- Ties together the two bent tubes of a hoist's spreader, from which a patient's sling hangs. There is one brace on each side of the hub.
- Both tubes are S355 steel, 22.2 mm in diameter with a 2 mm wall.
- Datum: midway between the tubes. Their axes lie 61.75 mm to each side.
- Each tube's axis leans 22.8° from square to the brace, in one common plane. The two spread apart symmetrically, away from the hub.
- Load: the sling rolls the tubes toward each other and squeezes the brace with up to 1.2 kN, or 1.8 kN at proof.
- The finished spreader hangs close to the patient's face, so no sharp ends.
- 2,400 a year.

A short strut in compression is best as a tube. I take 15.875 mm S355 with a 1.5 mm wall, which has 68 mm² of steel. The proof load of 1.8 kN gives 27 MPa, so handling and welding set the size more than strength does. The same steel as the bars makes a simple weld.

The brace is thinner than the bars, so each end can wrap onto a bar's side and be welded all round, with no open end near the patient. Both ends are coped to the bar's 22.2 mm diameter, with the cutter tilted 22.8° in opposite directions to follow the splay. Along its centreline the finished brace measures about 99 mm.

Stock tube is sawn to length, the copes are milled, and the brace is powder coated with the welded spreader.

CAD program (CadQuery, mm):

```python
"""Spreader brace. Both ends are coped to the bars."""

from math import asin, cos, degrees, radians, sin
import cadquery as cq

BAR_D = 22.225
BAR_X = 30
BAR_LEAN = 40
BAR_ANGLE = 37
BAR_R = 60
BRACE_D, BRACE_WALL, BRACE_AT = 15.875, 1.5, 62
BRACE_SPLAY = degrees(asin(sin(radians(BAR_ANGLE)) * sin(radians(BAR_LEAN))))

# The brace meets the bar BRACE_AT beyond the end of its bend
BAR_RISE = BAR_R * (1 - cos(radians(BAR_ANGLE))) + BRACE_AT * sin(radians(BAR_ANGLE))
BRACE_END_X = BAR_X + BAR_RISE * sin(radians(BAR_LEAN))

brace = (
    cq.Workplane("YZ")
    .workplane(offset=-BRACE_END_X)
    .circle(BRACE_D / 2)
    .circle(BRACE_D / 2 - BRACE_WALL)
    .extrude(2 * BRACE_END_X)
)
for side in (-1, 1):
    bar = (
        cq.Workplane("XY")
        .cylinder(3 * BAR_D, BAR_D / 2)
        .rotate((0, 0, 0), (0, 1, 0), side * BRACE_SPLAY)
        .translate((side * BRACE_END_X, 0, 0))
    )
    brace = brace.cut(bar)

result = brace
```
